Four small studs decorate the seconds display of a wristwatch, between two copper-toned rings. Heights are from the dial's front face.

- Each stands in a 0.45 mm hole through the dial, which is 0.5 mm thick.
- The hole's centre is 4.05 mm from the display's axis. The inner ring ends at 3.55 mm and the outer begins at 4.45 mm; both are at least 0.4 mm high.
- A hand sweeps 1.3 mm above the dial.
- Nothing may stand out behind the dial.
- The stud should hide its hole and match the rings' colour.
- It carries no load, and lives dry behind glass.
- 200,000 a year.

At 200,000 a year, a turned pin would waste time and metal, so the stud is cold formed from brass wire, tumbled and copper plated to match the rings.

The shank is 0.42 mm, which leaves 0.03 mm in the hole for cement, and 0.5 mm long, so it ends flush with the dial's back. The head is 0.65 mm across and covers the hole by 0.1 mm all round. It spans 3.725 to 4.375 mm from the display's axis and so clears both rings, the outer one by 0.075 mm.

The head is 0.3 mm high, lower than the rings, with its edge rounded to 0.2 mm. It takes about 0.6 mm of the wire's length, less than one and a half diameters, which can be upset without buckling.

The part in FreeCAD (millimetres):

```python
"""Dial stud."""

import FreeCAD as App
import Part
from FreeCAD import Vector

CEMENT = 0.03
DIAL_T = 0.5
STUD_D = 0.45
STUD_HEAD = (0.65, 0.3)
STUD_ROUND = 0.2

shank = Part.makeCylinder((STUD_D - CEMENT) / 2, DIAL_T, Vector(0, 0, -DIAL_T))
head = Part.makeCylinder(STUD_HEAD[0] / 2, STUD_HEAD[1])
top_edges = [
    e for e in head.Edges
    if all(abs(v.Z - STUD_HEAD[1]) < 1e-6 for v in e.Vertexes)
]
head = head.makeFillet(STUD_ROUND, top_edges)

result = shank.fuse(head).removeSplitter()
Part.show(result)
```
